Warm air from a dryer leaves a compressor cabinet through its end wall. Between dryer and wall is a gap, and the air must not escape through it into the cabinet. This part closes the gap.

Datum: the common centre of both openings.

- The dryer's wall has a window 290 × 290 mm.
- The cabinet's wall has a field of vents, 286 mm wide and 294.5 mm high.
- The two walls are parallel, 17 mm apart, with a few millimetres of scatter between cabinets.
- The dryer is lowered in and pushed sideways against the part, which is already on the cabinet's wall.
- Screw heads stand out of the dryer's wall from 168 mm below the centre.
- Warm, dusty air; vibration. 800 a year.

The scatter of the gap calls for something soft, so this is a frame cut from 25 mm foam sheet and glued to the cabinet's wall. In a 17 mm gap the foam is squeezed by 32%, and it still touches if the gap grows by a few millimetres.

The opening is 296 mm square. That clears the vents by 0.75 mm above and below, and the dryer's window by 3 mm all round, so no foam hangs in the air stream. Its corners have a 5 mm radius.

Outside, the frame is 334 mm square. This leaves 19 mm of foam on each side and ends 1 mm short of the screw heads, which would otherwise lift it off the dryer's wall.

The model, in CadQuery:

```python
"""Exhaust collar. On the end panel, round its vents. Drawn free: the dryer's side presses on it.

The origin lies on the floor under the middle of the cabinet, with z up and x pointing from this wall toward the dryer.
The common centre of both openings is at y = 150, z = 900; the cabinet's wall is at x = -642.
"""

import cadquery as cq

LENGTH = 1290
HALF_L = LENGTH / 2
SHEET = 1.5
END_X = HALF_L - SHEET  # outer faces of the end panels
WALL_X = END_X - SHEET
COLLAR_T = 25
EXHAUST_W = 290
EXHAUST_AT = (150, 900)

face = -WALL_X
plane = cq.Workplane("YZ", origin=(face, *EXHAUST_AT))

outside = plane.rect(EXHAUST_W + 44, EXHAUST_W + 44).extrude(COLLAR_T)
opening = plane.rect(EXHAUST_W + 6, EXHAUST_W + 6).extrude(COLLAR_T).edges("|X").fillet(5)

frame = outside.cut(opening)

result = frame
```
